Plate between two stages of a trunk-shaped robot arm, one a year, as light as possible.

Origin on the arm's axis and on the root face, x toward the belly, z toward the tip. Outline: back arc R59.5 about (3.8, 0), lobes R23.8 about (42, ±61.2), joined smoothly by R221 arcs, hollow at the belly.

Root face: three ball seats, 19 × 28 mm, centred 39 mm from (-4, 0) at 0, 120 and 240 degrees, long side across the radius. Each has two M3 screws 20 mm apart and a central spigot, 4.9 mm wide and 3 long, through which a key must pass.

Tip face: three bracket feet. The first covers x 6.5 to 19.5, y 18.5 to 41, with M3 screws at (13, 27) and (13, 37) and a peg, 2.7 wide and 2 high, at (13, 32). The others are turned 120 and 240 degrees.

Three 5 mm strands of leads pass 5 mm from the axis. Each seat pushes with 10 N.

Loads are small, so weight decides. I mill the disc from 4 mm ABS sheet, from both faces. The peg sets that thickness: its blind hole is 2.5 mm deep and leaves 1.5 mm.

With 10 N at a seat and some 25 mm to the nearest foot, a 28 mm wide strip sees 250 / (28 × 4² / 6) = 3.35 MPa. On a pocket's 1.5 mm floor it would see 24 MPa, too much for ABS under a lasting load. The middle therefore stays solid to a radius of 45 mm, and under the whole of each foot. Outside it, pockets from the tip face leave a 1.5 mm floor, a 3 mm rim, a rib toward the belly and full thickness over the seats. Pocket corners have a 5.5 mm radius.

Both sets of M3 screws pass through 3.4 mm holes, with heads on opposite faces. The spigots' 5 mm holes go right through, for the key. The leads get a 24 mm hole with 1 mm chamfers, so no sharp edge rubs them.

The part in CadQuery (millimetres):

```python
"""Disc 5."""

import math
import cadquery as cq

STANDARD = dict(seat_l=28, seat_w=19, seat_pitch=20, seat_screw=(3, 12), spigot_d=5)
SMALL = dict(
    case_bottom=38.5, lug_z=18.5,
    # bracket
    bracket_w=13, wall=2.5, feet=(27, 37), foot_screw=3, peg_hole=3)
UNITS = {
    5: dict(size=STANDARD, ball_r=(39, 39)),
    6: dict(size=SMALL, servo_r=13)}
LEGS = {"near": 120, "belly": 0, "far": 240}
DISCS = {5: dict(t=4, scale=0.85, shift=-3, step=4, hole=24, core=45)}
BACK_X, BACK_R, FLANK_R, BELLY_R = 62, 70, 260, 260  # the trunk's section at scale 1
LOBE_X, LOBE_Y, LOBE_R = 53, 72, 28
DISC_EDGE, LEAD_EDGE = 0.3, 1  # broken edges of the rim, and of the leads' hole
POCKET_RIM, POCKET_R, POCKET_FLOOR, LAND, RIB = 3, 5.5, 1.5, 2, 6  # pockets that lighten the plates, and the land left round a bracket
SERVO_PLAY = 0.25  # at each end of the case, in its bracket
PEG_HOLE_DEPTH = 2.5
CLEARANCE = {3: 3.4}


def polar(radius, angle):
    return cq.Vector(radius * math.cos(math.radians(angle)), radius * math.sin(math.radians(angle)))


def foot_holes(n):
    """On the plate that carries unit n: the brackets' screws, and their pegs."""
    unit = UNITS[n]
    feet = unit["size"]["feet"]
    spot = lambda angle, t: polar(unit["servo_r"], angle) + polar(t, angle + 90)
    return [spot(a, t) for a in LEGS.values() for t in feet], [spot(a, sum(feet) / 2) for a in LEGS.values()]


def seat_holes(n):
    """On disc n: the seats' screws, and the cups' spigots."""
    unit = UNITS[n]
    spot = lambda angle, t: (
        cq.Vector(-DISCS[n]["step"], 0) + polar(unit["ball_r"][angle == LEGS["belly"]], angle) + polar(t, angle + 90))
    half = unit["size"]["seat_pitch"] / 2
    return [spot(a, t) for a in LEGS.values() for t in (-half, half)], [spot(a, 0) for a in LEGS.values()]


def trunk_arcs(n):
    """Disc n's rim, counter-clockwise: (start, end, centre, radius), the radius negative where it is hollow."""
    back, lobe = cq.Vector(BACK_R - BACK_X, 0), cq.Vector(LOBE_X, LOBE_Y)
    gap, a, b = lobe - back, FLANK_R - BACK_R, FLANK_R - LOBE_R
    along, way = (a * a - b * b + gap.Length ** 2) / (2 * gap.Length), gap.normalized()
    flank = back + way * along + cq.Vector(way.y, -way.x) * math.sqrt(a * a - along * along)
    belly = cq.Vector(LOBE_X + math.sqrt((BELLY_R + LOBE_R) ** 2 - LOBE_Y ** 2), 0)
    p, q, r = (lobe + (belly - lobe).normalized() * LOBE_R, flank + (lobe - flank).normalized() * FLANK_R,
               flank + (back - flank).normalized() * FLANK_R)
    m = lambda v: cq.Vector(v.x, -v.y)
    arcs = [(r, m(r), back, BACK_R), (m(r), m(q), m(flank), FLANK_R), (m(q), m(p), m(lobe), LOBE_R),
            (m(p), p, belly, -BELLY_R), (p, q, lobe, LOBE_R), (q, r, flank, FLANK_R)]
    scale, shift = DISCS[n]["scale"], cq.Vector(DISCS[n]["shift"], 0)
    return [(*(v * scale + shift for v in arc[:3]), arc[3] * scale) for arc in arcs]


def footprints(n):
    """Of unit n's brackets on their plate: (centre, angle, length, width)."""
    unit, s = UNITS[n], UNITS[n]["size"]
    back = s["case_bottom"] + SERVO_PLAY + s["wall"]
    return [(polar(unit["servo_r"], angle) + polar((s["lug_z"] + back) / 2, angle + 90), angle, s["bracket_w"], back - s["lug_z"])
            for angle in LEGS.values()]


def trunk_section(n):
    arcs = trunk_arcs(n)
    section = cq.Workplane("XY").moveTo(arcs[0][0].x, arcs[0][0].y)
    for start, end, centre, radius in arcs:  # the far lobe mirrors the near one
        middle = centre + ((start + end) * 0.5 - centre).normalized() * abs(radius)
        section = section.threePointArc(middle, end)
    return section.close()


def disc_pockets(n):
    """In the tip face, outside the core, the seats and the brackets, with corners that a cutter can make."""
    d, s = DISCS[n], UNITS[n]["size"]
    lands = [(at, angle, s["seat_w"] - LAND, s["seat_l"] - LAND) for at, angle in zip(seat_holes(n)[1], LEGS.values())]
    lands += [(cq.Vector(LOBE_X * d["scale"], 0), 0, 2 * LOBE_X * d["scale"], RIB - 2 * LAND), *footprints(n + 1)]

    reach = trunk_section(n).offset2D(-POCKET_RIM - POCKET_R).extrude(d["t"])
    reach = reach.cut(cq.Workplane("XY").circle(d["core"] + POCKET_R).extrude(d["t"]))
    for at, angle, length, width in lands:
        land = (
            cq.Workplane("XY")
            .box(length + 2 * (LAND + POCKET_R), width + 2 * (LAND + POCKET_R), d["t"], centered=(True, True, False))
            .edges("|Z").fillet(LAND + POCKET_R)
            .rotate((0, 0, 0), (0, 0, 1), angle)
            .translate(at)
        )
        reach = reach.cut(land)

    return (
        reach.faces("<Z").filter(lambda face: face.Area() > POCKET_R ** 2)
        .wires().toPending()
        .offset2D(POCKET_R)
        .extrude(d["t"] - POCKET_FLOOR, combine=False)
        .translate((0, 0, POCKET_FLOOR))
    )


n = 5

d, s, (seat_screws, spigots) = DISCS[n], UNITS[n]["size"], seat_holes(n)
after, (feet, pegs) = UNITS[n + 1]["size"], foot_holes(n + 1)

r, t = d["hole"] / 2, d["t"]
lead_hole = (
    cq.Workplane("XZ")
    .polyline([(0, 0), (r + LEAD_EDGE, 0), (r, LEAD_EDGE), (r, t - LEAD_EDGE), (r + LEAD_EDGE, t), (0, t)])
    .close()
    .revolve(360, (0, 0), (0, 1))
)

part = (
    trunk_section(n).extrude(t)
    .faces("|Z").edges().chamfer(DISC_EDGE)
    .cut(lead_hole)
    .cut(disc_pockets(n))
)

result = (
    part.faces(">Z").workplane(origin=(0, 0, 0))
    .pushPoints(seat_screws).hole(CLEARANCE[s["seat_screw"][0]])
    .pushPoints(spigots).hole(s["spigot_d"])
    .pushPoints(feet).hole(CLEARANCE[after["foot_screw"]])
    .pushPoints(pegs).hole(after["peg_hole"], PEG_HOLE_DEPTH)
)
```
